A robot arm shows its state by a thin line of light round its tool end, at the seam between two metal pieces. This part fills that seam, lets the light out and keeps splashes from the electronics behind.

- Both pieces are Ø77 outside.
- The groove between them has a floor of Ø73.4 and is 1.5 wide once eight M2.5 screws have drawn the pieces together, metal to metal.
- Light arrives through four windows in the groove's floor, each 5 wide and 90° apart.
- When closed, nothing may stand proud of Ø77 or leave a ledge that holds dirt.
- It must come out and go back at each repair.
- 3,000 a year.

The ring has to be a window and a gasket at once, so it is clear silicone, pressed in a shut mould. It seals without glue and can be refitted.

Its bore is Ø73.4, the size of the groove's floor, and its body is 1.5 mm wide, like the groove. Beside the bore, each face has a bead 0.15 high, 0.6 wide at its foot and 0.2 at its top. Over the beads the ring is 1.8 mm wide, so the screws squeeze it there by 17% between the two metal faces.

A plain rectangle 1.8 wide would seal too, but it wouldn't end flush. Silicone keeps its volume and could only move outward, so the free ring would have to be Ø76.4, or 1.5 mm thick, to reach Ø77 on average. Dry silicone clings to both metal faces and bulges like a barrel: where the edges are held, the middle moves 1.5 × 0.3 = 0.45 mm, to Ø77.3. That is 0.15 mm proud, between edges 0.3 mm deep that hold dirt.

So the screws squeeze only the beads, and a hollow 0.8 wide and 0.2 deep runs round the middle of the bore. The beads' 0.12 mm² finds room in the hollow's 0.16 mm². The outside is Ø76.8 and stays about 0.1 mm under the metal, shallow enough to wipe clean. Both faces are alike, so the ring fits either way round.

The model, in CadQuery:

```python
"""Light ring."""

import cadquery as cq

LIGHT_GROOVE = (73.4, 1.5)  # floor, wide
LIGHT_RING = (76.8, 1.8)  # outside, wide over its beads; squeezed, they seal the seam
LIGHT_BEAD = (0.6, 0.2)  # beside the bore on each face: wide at its foot, at its top
LIGHT_HOLLOW = (0.8, 0.2)  # round the middle of the bore: wide, deep; takes in what the screws squeeze

bore = LIGHT_GROOVE[0]
outside = LIGHT_RING[0]
z0 = 0
z1 = LIGHT_RING[1]

low = (LIGHT_RING[1] - LIGHT_GROOVE[1]) / 2  # height of a bead; the body is as wide as the groove
high = z1 - low
foot, top = LIGHT_BEAD
hollow, deep = LIGHT_HOLLOW
inner, flank, middle = bore / 2, (foot - top) / 2, z1 / 2

result = (
    cq.Workplane("XZ")
    .polyline([
        (inner, low), (inner + flank, z0), (inner + flank + top, z0), (inner + foot, low),  # bead
        (outside / 2, low), (outside / 2, high),
        (inner + foot, high), (inner + flank + top, z1), (inner + flank, z1), (inner, high),  # bead
        (inner, middle + hollow / 2), (inner + deep, middle + hollow / 2),
        (inner + deep, middle - hollow / 2), (inner, middle - hollow / 2),
    ])
    .close()
    .revolve(360, (0, 0), (0, 1))
)
```
